A sensor cable follows a lift truck's chains up and over, and needs its own wheel beside the chain pulleys. The cable is 7 mm in diameter. Its centre line must turn at a radius of 47.5 mm, as the chains do: its fixings on the mast and the carriage lie that far to either side of the shaft's axis, and both runs must hang plumb.

The wheel turns freely on a fixed, ground steel shaft of 29.96 mm diameter. Along the shaft it has 16.6 mm between a pulley's flange and a hardened washer, both 42 mm across, and the cable runs midway between them. A guard passes 60 mm from the shaft's axis.

It carries only the cable's own weight and makes about two turns each way per lift. Nobody will grease it. One per truck, 150 a year.

With almost no load and no grease, acetal running straight on the ground shaft is enough; a bearing would add parts for two turns a lift. The bore is 30.2 mm, which leaves 0.24 mm of play. The wheel is 16 mm wide and so has 0.6 mm of end float.

The groove's floor is 88 mm in diameter. Half of that plus half the cable gives 44 + 3.5 = 47.5 mm, the chains' radius. The groove is 8 mm wide for the 7 mm cable. The flanges are 103 mm in diameter and stand 7.5 mm above the floor, so the cable lies wholly inside them, and they pass the guard with 8.5 mm to spare.

It is turned from rod, with light chamfers at bore and rim.

The part in OpenSCAD (millimetres):

```openscad
// Cable sheave.

$fn = 192;

PULLEY_TREAD = 80;  // ISO 4347, leaf chain BL534: a tread of at least five pitches of 15.875
CHAIN_H = 15;
PULLEY_R = (PULLEY_TREAD + CHAIN_H) / 2;
PULLEY_SHAFT = 30;
SHEAVE_W = 16;

// A round piece from its outside and inside lines, each [r, z] with z rising.
module turned(outside, inside)
    rotate_extrude()
        polygon(concat(outside, [for (i = [len(inside) - 1 : -1 : 0]) inside[i]]));

// The outside line of a chamfered round; with a negative edge, that of a bore.
function barrel(d, z0, z1, edge = 0.5) = [
    [d / 2 - edge, z0],
    [d / 2, z0 + abs(edge)],
    [d / 2, z1 - abs(edge)],
    [d / 2 - edge, z1]
];

function groove(d, root, z0, z1) =
    [[d / 2, z0], [root / 2, z0], [root / 2, z1], [d / 2, z1]];

PULLEY_D = 2 * PULLEY_R + 8;
SHEAVE_RIM = barrel(PULLEY_D, 0, SHEAVE_W);
SHEAVE_OUTSIDE = concat(
    [SHEAVE_RIM[0], SHEAVE_RIM[1]],
    groove(PULLEY_D, 2 * PULLEY_R - 7, 4, SHEAVE_W - 4),
    [SHEAVE_RIM[2], SHEAVE_RIM[3]]
);
SHEAVE_INSIDE = barrel(PULLEY_SHAFT + 0.2, 0, SHEAVE_W, -0.5);

module sheave()
    turned(SHEAVE_OUTSIDE, SHEAVE_INSIDE);

sheave();
```
